Insulate a live female bullet contact on a motorcycle's lighting lead, so that it cannot short to the frame, mated or unmated.

- Contact: 14 mm long; the front 8 mm is 4.8 x 4.3 mm outside, the rest tapers to a crimp of 1.9 x 1.2 mm.
- A 3.96 mm bullet enters from the front. The insulating sleeve behind it is 5.5 mm outside and should be gripped, to keep spray out.
- Lead: 2 mm outside, leaving at the back.
- The cover is slid along the lead and over the contact by hand after crimping, and must not creep off when the bullet is pulled.
- Outdoors, 12 to 14 V.
- 40,000 a year.

It has to stretch over the contact and then hold it, which calls for an elastomer: TPE, injection moulded as one turned shape, 21 mm long.

The bore over the contact narrows from 4.3 to 4.0 mm, so the 4.8 mm wide contact stretches it and stays put. In front a lip closes to 3.8 mm. The contact sits just behind it, 4.5 mm from the mouth, and cannot slide forward, while the 3.96 mm bullet passes with a slight stretch. Ahead of the lip a skirt, 5.2 to 5.0 mm inside, grips the bullet's 5.5 mm sleeve. At the back the bore closes to 1.8 mm on the 2 mm lead.

Outside, it grows in three small steps and a gentle taper to 8.4 mm at 16 mm from the mouth, then falls to 4 mm. The mould parts at that widest point. One core pin forms the whole inside and is pulled out through the lip, which stretches.

The part in OpenSCAD (millimetres):

```openscad
// Bullet cover.

$fn = 96;

cover_out = [[3.4, 0], [3.45, 2], [3.65, 2], [3.7, 4], [3.9, 4], [3.95, 6], [4.1, 6], [4.2, 16], [2, 21]];
cover_in = [[0.9, 21], [1, 19.8], [2, 18.6], [2.15, 4.4], [1.9, 4.2], [1.9, 3.6], [2.5, 3.2], [2.6, 0]];
profile = concat(cover_out, cover_in);

rotate_extrude()
    polygon(profile);
```
